A small motor drives each wheel of a floor robot through three 4:1 gear stages. You're designing the first driving gear. It goes on a knurled shaft 2 mm in diameter whose end is 8.2 mm from the motor's mounting face.

It meshes with a 48-tooth spur gear of module 0.7, 20° pressure angle and profile shift −0.3, on an axis 21 mm away. That gear's teeth run from 2.4 to 7.4 mm from the motor's face. The motor's face lies against a wall 2 mm thick, with a 6.5 mm hole round the shaft; the gear runs beyond this wall and mustn't rub on it. Two screw heads stand close by, up to 4.4 mm from the face, and leave a radius of 5.7 mm free. Up to 12 mm from the face there is room along the shaft.

It turns at 4,500 rpm in grease. Stalling the wheel at 0.6 N m puts 0.013 N m on this gear. Quantity: 100,000 a year, two in each robot.

A 4:1 stage with 48 teeth needs 12 here, and the centre distance agrees: 0.7 × 60 / 2 = 21 mm. Twelve plain 20° teeth would be undercut. A shift of +0.3 avoids that and balances the mating gear's −0.3. The tip radius becomes 5.1 mm, inside the 5.7 mm that the screws leave.

At stall the teeth carry 0.013 / 0.0042 = 3 N. Over 5 mm of face that is about 3 MPa at the root, so moulded acetal is ample, and it runs quietly in grease.

The piece is 7 mm long. Its bore is 1.92 mm, for a press on the knurled shaft, and 6 mm deep with a 1 mm floor. Pressed on until the shaft meets this floor, the pinion starts 2.2 mm from the motor's face, 0.2 mm clear of the wall, and covers the whole mating gear. A chamfer leads the shaft in.

CAD program (CadQuery, mm):

```python
"""Motor pinion. Z = 0 is its open end, 2.2 mm from the motor's face; Z points away from the motor."""

import math
import cadquery as cq

TIGHT = 0.08
LEAD_IN = 0.3
MODULE = 0.7
SHIFT = 0.3
BACKLASH = 0.12
PINION = 12
PINION_L = 6
WHEEL_SHAFT = 2
BORE_FLOOR = 1


def polar(r, angle):
    return r * math.cos(math.radians(angle)), r * math.sin(math.radians(angle))


def teeth(count, shift, phase=0):
    """Involute spur teeth of 20 degrees; phase 0 has a tooth on +X, phase 0.5 a gap."""
    pitch, angle = MODULE * count / 2, math.radians(20)
    base, tip, root = pitch * math.cos(angle), pitch + MODULE * (1 + shift), pitch - MODULE * (1.25 - shift)
    involute = lambda a: math.tan(a) - a
    thick = MODULE * (math.pi / 2 + 2 * shift * math.tan(angle)) - BACKLASH / 2
    half = lambda r: math.degrees(thick / 2 / pitch + involute(angle) - involute(math.acos(min(base / r, 1))))
    low = max(base, root)
    middle = (low + tip) / 2
    outline = cq.Workplane("XY")
    for k in range(count):
        mid = (k + phase) * 360 / count
        start = polar(root, mid - half(low))
        outline = outline.lineTo(*start) if k else outline.moveTo(*start)
        if low > root:
            outline = outline.lineTo(*polar(low, mid - half(low)))
        outline = (
            outline.threePointArc(polar(middle, mid - half(middle)), polar(tip, mid - half(tip)))
            .lineTo(*polar(tip, mid + half(tip)))
            .threePointArc(polar(middle, mid + half(middle)), polar(low, mid + half(low)))
        )
        if low > root:
            outline = outline.lineTo(*polar(root, mid + half(low)))
    return outline.close()


shaft = WHEEL_SHAFT

bore = cq.Workplane("XY").circle((shaft - TIGHT) / 2).extrude(PINION_L)

pinion = (
    teeth(PINION, SHIFT)
    .extrude(PINION_L + BORE_FLOOR)
    .cut(bore)
    .edges(cq.selectors.NearestToPointSelector((0, 0, 0)))
    .chamfer(LEAD_IN)
)

result = pinion
```
